- One of these stands at each end of a row of two battery packs, centres them in their tube and clamps them lengthwise.
- Tube: bore 80.9 mm; it slides over the finished row.
- Packs: 1.08 kg each, 79.8 mm across, with a flat 22.6 mm above the axis and one 34.8 mm below; soft pads on their ends.
- Three M3 tie rods run the whole length, 36.8 mm from the axis, at 48° to each side of the top and at the bottom. Nuts or 6 mm spacers bear on the outer faces.
- Power leads, 5 mm thick, run over the upper flat within 21 mm to each side of the middle and must pass the rear one.
- Load: both packs at 5 g, 106 N lengthwise.
- It must not conduct. Dry air; 80 a year.

It has to insulate, and PA12 does that while being stiff enough for 106 N. The packs' flats put their centre of mass about 4.6 mm below the axis, so the bottom rod takes about 50 N and each upper one 28 N. Printing needs no tool for 80 a year.

The disc is 80.2 mm across: 0.35 mm clear of the tube all round and a little larger than the packs, so the disc touches the tube first. Only the pads' grip keeps the packs in line with it: a pack that slips or sags more than 0.2 mm can rest on the tube too. So the disc alone doesn't centre them as the brief asks. Both round sides of each pack must get tape 0.2 mm thick: it brings them to the disc's 80.2 mm, so they fit wherever the disc does, and the tape takes the rub. One edge has a 0.8 mm chamfer to help the tube over it.

A notch 44 mm wide, open at the rim, starts level with the packs' upper flat and lets the leads through. It leaves 3.6 mm of material beside the two upper rod holes. The same notch at both ends makes the two pieces alike.

Thickness is 4 mm. A 28 mm hole in the middle saves material, and the rods pass 3.4 mm holes.

The part in build123d (millimetres):

```python
"""Pack retainer. z runs along the tube's axis, and x points up."""

import math
from build123d import *

POWER = dict(od=88.9, id=80.9, seal=81.5, z=55, x=(-224, 178))
PACK_FLAT = 22.6
TIE_R = 36.8
RETAINER_T = 4
RETAINER_NOTCH_Y = 22
CLEARANCE = {2: 2.4, 2.5: 2.9, 3: 3.4, 4: 4.5, 5: 5.5, 6: 6.6}


def abreast(half):
    """The corners of an outline that is symmetric about its x axis, from those of its +y half."""
    return [*half, *[(c[0], -c[1], *c[2:]) for c in reversed(half) if c[1]]]


def polar(radius, angle):
    return radius * math.cos(math.radians(angle)), radius * math.sin(math.radians(angle))


def outline(corners):
    """A sketch through corners (x, y) or (x, y, radius)."""
    with BuildSketch() as sketch:
        area = sum(a[0] * b[1] - a[1] * b[0] for a, b in zip(corners, [*corners[1:], corners[0]]))
        Polygon(*[c[:2] for c in corners][::1 if area > 0 else -1], align=None)
        for x, y, radius in (c for c in corners if len(c) > 2):
            fillet(sketch.vertices().sort_by_distance((x, y, 0))[0], radius)
    return sketch.sketch


def turned(corners):
    """A solid about z from its half section (radius, z)."""
    with BuildPart() as part:
        revolve(Plane.XZ * outline(corners), Axis.Z)
    return part.part


def spot(at, out):
    """Where a hole starts or a screw sits; its z points out of the work."""
    return Location(Plane(at, z_dir=out))


def cut(spots, tool):
    with Locations(*spots):
        add(tool, mode=Mode.SUBTRACT)


def drill(spots, d, depth, seat=None):
    """Plain holes; seat is a counterbore's diameter and depth."""
    mouth = [(seat[0] / 2, 1), (seat[0] / 2, -seat[1]), (d / 2, -seat[1])] if seat else [(d / 2, 1)]
    cut(spots, turned([(0, 1), *mouth, (d / 2, -depth), (0, -depth)]))


def on_face(points, z, out=1):
    return [spot((x, y, z), (0, 0, out)) for x, y in points]


TIE_POINTS = [polar(TIE_R, a) for a in (48, -48, 180)]

with BuildPart() as part:
    r = POWER["id"] / 2 - 0.35
    add(turned([(14, 0), (r, 0), (r, RETAINER_T - 0.8), (r - 0.8, RETAINER_T), (14, RETAINER_T)]))
    extrude(outline(abreast([(PACK_FLAT, RETAINER_NOTCH_Y, 2.5), (r + 1, RETAINER_NOTCH_Y)])), RETAINER_T, mode=Mode.SUBTRACT)
    drill(on_face(TIE_POINTS, RETAINER_T), CLEARANCE[3], RETAINER_T + 1)

result = part.part
```
